Panel for the right flank of a robot's base; it carries a round light. x runs forward from the wheel axle, z up from the floor. Plane P is the outer face of four 26 mm discs that hold the panel.

- Discs: x ±156, z 128 and 290.
- Light: centre x 0, z 193; pilot 195.9, flange 202; its board's back lies 7.6 behind its seat.
- An encoder ends 3 inside P at x 0, z 246, and the wheel's screw 1.8 inside P at x 0, z 100.
- End covers run 1 inside P, the front one above z 211. Their ribs lie 0.8 outside arcs through (±192.5, 40), (±221.5, 190), (±174.5, 374).
- Bumper rib at full stroke: rear edge from (202, 36) to (219, 160).
- Scanner beam, z 197: rearmost ray from x 280, 232 inside P, to x 121 at P. Keep 15 free above and below.
- A hatch fills the rear top corner: above z 330.5, behind a line from x −115 to −81 at the top.
- Indoors, knocked often; 200 a year.

At 200 a year a panel this size does not pay for an injection mould. It is thermoformed from ABS with a 3 mm wall, then trimmed and pierced on a router.

The flat inner face lies on plane P, where the discs bond. Round the light the panel rises in a shallow cone by 6 mm. On a flat panel the light's back would lie 4.6 mm inside P and foul the encoder by 1.6 mm and the wheel's screw by 2.8 mm; the cone leaves 4.4 mm and 3.2 mm. The hole is 196 mm.

For the scanner, a groove 14 mm deep starts at x 105 and is open from x 127 forward, 47 mm high. Its lips have a 3.5 mm radius. The upper lip is cut down from x 170 to the front edge, where it would run into the front cover.

The front edge below the slot is cut back, which leaves about 2 mm to the bumper's rib at full stroke. The rear top corner is left out, with a 1 mm seam to the hatch.

The part in build123d (millimetres):

```python
"""Right cover. x runs forward from the axle, y up from the floor (the brief's z), z outward from the flat's outer face; plane P is at z -3."""

import functools
import math
from build123d import *

WALL = 3  # formed ABS covers
UP = (Align.CENTER, Align.CENTER, Align.MIN)
END_R = 310
SKIN_TOP = 374
SLOT_LOW = 166
SLOT_TOP = 214
COVER_X = 176
SEAM_Z = 330
SEAM = 1
SIDE_EDGE = ((192.5, 40), (221.5, 190), (174.5, SKIN_TOP))  # x, y
SIDE_CUT_BACK = (SIDE_EDGE[0], (208, 100), (217, 170))  # the front edge below the slot: 2 clear of the bumper's bead at the end of its stroke
LIGHT_Z, CONE_R, CONE_H, SEAT_R = 193, 138, 6, 101
LIGHT_HOLE = 196
GROOVE_X, GROOVE_DEEP, GROOVE_LIP, SLOT_X = 105, 14, 3.5, 127
HATCH_X, HATCH_SLANT, HATCH_R = -80, 38, 28


def cos(degrees):
    return math.cos(math.radians(degrees))


def tan(degrees):
    return math.tan(math.radians(degrees))


def flipped(points, x=1, y=1):
    return [(x * p[0], y * p[1], *p[2:]) for p in points]


@functools.cache
def side_body(wall):
    """The side cover's face as a solid behind it: a flat, the light's cone and the laser's groove."""
    back, lean = -GROOVE_DEEP - 12, wall * tan(math.degrees(math.atan(CONE_H / (CONE_R - SEAT_R))) / 2)
    with BuildPart() as body:
        with Locations((0, LIGHT_Z + 12, back)):
            Box(480, 370, -back - wall, align=UP)
        with Locations((0, LIGHT_Z, -wall)):
            Cone(CONE_R - lean, SEAT_R - lean, CONE_H, align=UP)
        with BuildPart(mode=Mode.SUBTRACT):
            with BuildSketch(Plane.XY.offset(-GROOVE_DEEP - wall)):
                with Locations((GROOVE_X + 100, (SLOT_LOW + SLOT_TOP) / 2)):
                    RectangleRounded(200 + 2 * wall, SLOT_TOP - SLOT_LOW - 1 + 2 * wall, 4 + wall)
            extrude(amount=30, taper=-3)
        if not wall:
            lips = body.edges(Select.NEW).filter_by(lambda e: e.bounding_box().min.Z > -0.01 and e.center().X < 239)
            fillet(lips, GROOVE_LIP)
    return body.part


def hatch_outline(gap):
    """The service hatch's corner of the right cover, grown by the gap."""
    low, far = SEAM_Z - gap, HATCH_X + gap / cos(HATCH_SLANT)
    with BuildSketch() as hatch:
        Polygon((-260, low), (far - (SKIN_TOP - low) * tan(HATCH_SLANT), low), (far + 20 * tan(HATCH_SLANT), SKIN_TOP + 20), (-260, SKIN_TOP + 20), align=None)
        fillet(hatch.vertices().group_by(Axis.Y)[0].sort_by(Axis.X)[-1], HATCH_R + gap)
    return hatch.sketch


def side_outline():
    with BuildSketch() as outline:
        with BuildLine():
            ThreePointArc(*SIDE_EDGE)
            ThreePointArc(*flipped(SIDE_EDGE, x=-1))
            for corner in (SIDE_EDGE[0], SIDE_EDGE[2]):
                Line(corner, (-corner[0], corner[1]))
        make_face()
        with BuildLine():
            ThreePointArc(*SIDE_CUT_BACK)
            Polyline(SIDE_CUT_BACK[2], (END_R, SIDE_CUT_BACK[2][1]), (END_R, 0), SIDE_CUT_BACK[0])
        make_face(mode=Mode.SUBTRACT)
        fillet(outline.vertices().filter_by(lambda v: abs(v.X) < SIDE_EDGE[0][0] + 1), 3)
    return outline.sketch


def side_trim(hatch):
    with BuildSketch() as trim:
        add(side_outline())
        with Locations((SLOT_X + 100, (SLOT_LOW + SLOT_TOP) / 2)):
            RectangleRounded(200, SLOT_TOP - SLOT_LOW - 1, 3.5, mode=Mode.SUBTRACT)
        if hatch:
            add(hatch_outline(SEAM / 2), mode=Mode.SUBTRACT)
        with Locations((0, LIGHT_Z)):
            Circle(LIGHT_HOLE / 2, mode=Mode.SUBTRACT)
    return trim.sketch


def lip_relief():
    """Where the groove's upper lip is cut down, to pass over the front cover."""
    with BuildSketch() as relief:
        with Locations((COVER_X + 34, SLOT_TOP + 2)):
            RectangleRounded(80, 20, 4)
    return relief.sketch


hatch = True

with BuildPart() as cover:
    add(side_body(0))
    add(side_body(WALL), mode=Mode.SUBTRACT)
    extrude(side_trim(hatch), 20, both=True, mode=Mode.INTERSECT)
    extrude(Pos(0, 0, -WALL - 0.5) * lip_relief(), -20, mode=Mode.SUBTRACT)

result = cover.part
```
